Between a robot's steel axle and its bolted wheel sits this part, which passes on 11 N m of drive torque and, in a sharp turn, 9.4 N m that tries to tip the wheel over. The axle ends in a 14 mm stub beyond a 20 mm shoulder; the wheel's disc has four 9 mm holes on a 71 mm circle for M8 studs, and between them, at 45 degrees on a 78 mm circle, four M6 hexagon heads that stand 4 mm towards this part and need a socket. The wheel's barrel leaves a radius of 49 mm and there is 15 mm of depth behind the disc; stones and wet grass get in, and the yearly need is 240.

Four arms reach the studs and leave the bolt heads free between them, where a full disc would cover them. The outline is flat, so I laser-cut it from 4.76 mm S235 plate, which welds readily to a steel axle. Zinc and paint follow the welding.

The arms are 20 mm wide and end 45.5 mm from the centre, inside the wheel's barrel. They leave 12 mm to the corners of the bolt heads. The hub is 36 mm across, with 6 mm fillets at the arms' roots, and its 14.2 mm hole slips over the stub.

If two opposite arms take all the tipping, each stud carries 9.4 N m / 71 mm = 132 N. At the hub's edge that is 132 x 17.5 mm / 75.5 mm³ = 31 MPa. The stud holes are drilled to 8 mm after cutting, because the knurled studs are pressed in and need a true hole.

The model, in build123d:

```python
"""Axle flange."""

import math
from build123d import *

FLANGE_T, FLANGE_HUB_D, FLANGE_ARM_W, FLANGE_FILLET = 4.76, 36, 20, 6
STUB_HOLE = 14.2
WHEEL_PCD = 71
STUD_D = 8


def flange_outline(stud_hole=STUD_D):
    with BuildSketch() as star:
        Circle(FLANGE_HUB_D / 2)
        for turn in (0, 90):
            SlotCenterToCenter(WHEEL_PCD, FLANGE_ARM_W, rotation=turn)
        fillet(star.vertices().filter_by(lambda v: math.hypot(v.X, v.Y) < FLANGE_HUB_D / 2 + 1), FLANGE_FILLET)
        Circle(STUB_HOLE / 2, mode=Mode.SUBTRACT)
        with PolarLocations(WHEEL_PCD / 2, 4):
            Circle(stud_hole / 2, mode=Mode.SUBTRACT)
    return star.sketch


with BuildPart() as flange:
    extrude(flange_outline(), amount=FLANGE_T)

result = flange.part
```
